One track of the pool robot is driven forward only. You're designing the pinion that makes this work: it turns freely on an 8 mm stainless shaft until a sprung dog catches it.

Measure along the shaft from the bush's flange on the inner side. The wheel's acetal ring gear has 56 teeth of module 1.25 at 20 degrees, begins 1.0 mm out, and has its axis 24.4 mm from the shaft. The acetal dog's tips rest 8.5 mm out. It has four ratchet teeth between radii 4.5 and 8.8 mm, 1.8 mm deep, with an upright driving face, a 12 degree land and a ramp that ends at 55 degrees. Seen from the shaft's outer end, it turns anticlockwise to drive the track forward. In reverse it must click over.

The worst torque is 1.27 N m, when the other track slips. It all runs wet, at about 100 rpm. 40,000 a year.

The axle distance fixes the teeth: 24.4 mm with a 56-tooth ring of module 1.25 leaves 17. The gear is 8 mm wide, starts 0.3 mm from the bush and engages the ring over 7.3 mm. The worst torque puts 120 N on a tooth, or 120 / (7.3 x 1.25 x 0.30) = 44 MPa. Glass-filled PBT carries that, and it is a different plastic from the acetal ring and dog that it rubs on.

The outer face carries four ratchet teeth, 1.8 mm high, that mirror the dog's. Their upright faces overlap the dog's by 1.6 x 4.3 mm. If only one of them touched, it would see 191 N, or 28 MPa. In reverse the ramps lift the dog away.

The bore is 8.2 mm and plain, since the pinion must turn on the shaft. A ring-shaped recess, 5.4 mm deep, cores the gear between hub and teeth, and leaves walls of about 1.5 and 1.7 mm and a web of 2.6 mm. Under the clutch teeth the web grows to 4.4 mm and may sink a little; the upright faces do the driving, so a shallow dip in a land does no harm. Gear and clutch teeth come straight from the mould.

The part in FreeCAD (millimetres):

```python
"""Clutch pinion. Its inner face lies on z = 0, 0.3 mm out from the bush's flange; z points outward, to the dog."""

import math
import FreeCAD as App
import Part
from FreeCAD import Vector

UP = Vector(0, 0, 1)
MODULE, GEAR_W, BACKLASH = 1.25, 8, 0.25
PINION_TEETH = 17
SHAFT_D = 8
DOG_H = 1.8
DOG_R = 8.8
DOG_TEETH = 4
DOG_TOOTH = (0, 12, 55)  # degrees at which the driving face, the land and the ramp end


def polar(r, degrees, z):
    return Vector(r * math.cos(math.radians(degrees)), r * math.sin(math.radians(degrees)), z)


def turned(points):
    """The solid of a half section, given as (radius, height)."""
    outline = [Vector(r, 0, z) for r, z in points]
    return Part.Face(Part.makePolygon(outline + outline[:1])).revolve(Vector(0, 0, 0), UP, 360)


def gear_outline(z, teeth, tip=1.0, root=1.25, thin=BACKLASH / 2, grow=0.0):
    """An involute wheel with a tooth on +x; tip and root in modules, thin off the tooth's width, grow all round."""
    pitch = MODULE * teeth / 2
    base = pitch * math.cos(math.radians(20))
    low, high = pitch - root * MODULE + grow, pitch + tip * MODULE + grow

    def involute(r):
        return math.sqrt(max((r / base) ** 2 - 1, 0)) - math.acos(min(base / r, 1))

    def half(r):
        return math.degrees((math.pi * MODULE / 2 - thin + 2.2 * grow) / (2 * pitch) + involute(pitch) - involute(r))

    edges = []
    for k in range(teeth):
        at = 360 * k / teeth
        rise = [polar(r, at - half(r), z) for r in (low, pitch, high)]
        fall = [polar(r, at + half(r), z) for r in (high, pitch, low)]
        following = polar(low, at + 360 / teeth - half(low), z)
        edges += [
            Part.Arc(*rise).toShape(),
            Part.LineSegment(rise[-1], fall[0]).toShape(),
            Part.Arc(*fall).toShape(),
            Part.LineSegment(fall[-1], following).toShape(),
        ]
    return Part.Wire(edges)


def saw_teeth(r, base, floor, tips, teeth, tooth):
    """A disc about z from base to floor, wider than r, with ratchet teeth up to tips. Each rises, runs level and falls at the angles of tooth, anticlockwise."""
    flank, land, ramp = tooth
    sunk = (base + floor) / 2
    steps = [(0, floor)] if flank else []
    steps.append((flank, tips))
    steps += [(land + (ramp - land) * k / 3, tips + (floor - tips) * k / 3) for k in range(4)]
    sections = []
    for angle, z in steps:
        corners = [(0.4 * r, sunk), (1.2 * r, sunk), (1.2 * r, z), (0.4 * r, z), (0.4 * r, sunk)]
        sections.append(Part.makePolygon([polar(radius, angle, height) for radius, height in corners]))
    one = Part.makeLoft(sections, True, True)
    disc = Part.makeCylinder(1.3 * r, floor - base, Vector(0, 0, base))
    return disc.multiFuse([one.rotated(Vector(0, 0, 0), UP, 360 * k / teeth) for k in range(teeth)])


def spur_gear(teeth, hub):
    """A gear on z = 0, cored from below between its hub and its rim."""
    rim = MODULE * (teeth / 2 - 1.25) - 1.7
    gear = Part.makeLoft([gear_outline(0, teeth, grow=-0.08), gear_outline(GEAR_W, teeth)], True, True)
    return gear.cut(turned([(hub, 0), (rim, 0), (rim - 0.1, GEAR_W - 2.6), (hub + 0.1, GEAR_W - 2.6)]))


def dog_teeth(base, floor, tips):
    """The face teeth of the steering clutch."""
    ring = turned([(4.5, base), (DOG_R, base), (DOG_R - 0.1, 2 * tips - floor), (4.6, 2 * tips - floor)])
    return saw_teeth(DOG_R, base, floor, tips, DOG_TEETH, DOG_TOOTH).common(ring)


pinion = spur_gear(PINION_TEETH, 5.6)
pinion = pinion.fuse(dog_teeth(GEAR_W - 1, GEAR_W, GEAR_W + DOG_H))
pinion = pinion.cut(Part.makeCylinder(SHAFT_D / 2 + 0.1, GEAR_W + DOG_H + 2, Vector(0, 0, -1)))

result = pinion.removeSplitter()
Part.show(result)
```
